- Bridges the gap between the turning and the fixed half of a robot's wrist joint, under a stretched rubber band that presses it down.
- Datum: the edge of the driven half's socket, where the diameter steps up to 75.8.
- From 0 to 1.5: the driven half's collar, Ø74.8. The ring stays with this half.
- From 1.5 to 2: the open gap.
- From 2 to 5: the housing's machined land, Ø74.7, on which the ring slides. At 5 the housing steps up again.
- The band runs on from the Ø75.8 socket over the ring, ends at 4.6 and should find no step.
- Motion: 180°/s, a full turn either way; 0.12 m/s at the surface, without lubricant.
- Aluminium on both sides. The joint warms by about 30 °C.
- It must keep out dust and splashes as it wears. 9,000 a year.

A dry plastic that slides well on aluminium is what this needs, so I take acetal. The ring is only 0.5 mm thick: that fills the step from the Ø74.8 collar to the Ø75.8 socket, and the band lies level.

It is 4.6 mm wide in a 5 mm channel. That leaves 0.2 mm at each edge, so it cannot jam between the shoulders, yet it always covers the 0.5 mm gap.

A shape this thin and plain is a strip, cut to length and rolled round. A slit of 2 mm stays between its ends. Acetal grows more than aluminium: over 237 mm and 30 °C the difference is about 87 × 10⁻⁶ × 237 × 30 = 0.6 mm, which the slit takes up. The slit also lets the band close the ring as it wears, where a closed ring would come loose. The band covers the slit from outside, but not at its end: the band stops at 4.6, and the slit runs on to 4.8. Between square ends, a channel 2 mm wide and 0.5 mm deep would lead under the band to the gap, and let in dust and splashes. So the ends are stepped: two tongues, each 2.3 mm wide and 6 mm long, lie side by side with 2 mm free before each tip. They lap by 4 mm, and the line between them lies at 2.5, over the land and clear of the gap. Only that line, 0.05 mm wide, still joins the two halves of the slit.

The part in CadQuery (millimetres):

```python
"""Small sliding ring. z = 0 is the edge of the driven half's socket; the brief's distances from there run toward -z."""

import cadquery as cq


class Small:
    """The three wrists."""
    neck = 37.9


COLLAR_T = 1.5
RIM_GAP, SEAL_LAND = 0.5, 3  # between a spigot's collar and the housing; the machined land on the housing's rim
SLIDE_T = 0.5
SLIDE_W = 4.6
SLIDE_SLIT = 2
SLIDE_LAP, SLIDE_LINE = 4, 0.05  # how far the stepped ends lap, side by side; the play between them
SLIDE_Z = (SLIDE_W - COLLAR_T - RIM_GAP - SEAL_LAND) / 2  # its edge, in front of the socket's mouth


def open_ring(outer, thickness, width, top, slit, lap, line):
    """Its ends are stepped: each has a tongue of half the width, with the slit free before its tip."""
    ring = (
        cq.Workplane("XY", origin=(0, 0, top))
        .circle(outer)
        .circle(outer - thickness)
        .extrude(-width)
    )
    for y, z in ((lap + slit) / 2, top), (-(lap + slit) / 2, top - width):
        ring = ring.cut(cq.Workplane("XY", origin=(-outer, y, z)).box(4, slit, width))
    return ring.cut(
        cq.Workplane("XY", origin=(-outer, 0, top - width / 2)).box(4, lap + 2 * slit, line)
    )


s = Small

result = open_ring(s.neck, SLIDE_T, SLIDE_W, SLIDE_Z, SLIDE_SLIT, SLIDE_LAP, SLIDE_LINE)
```
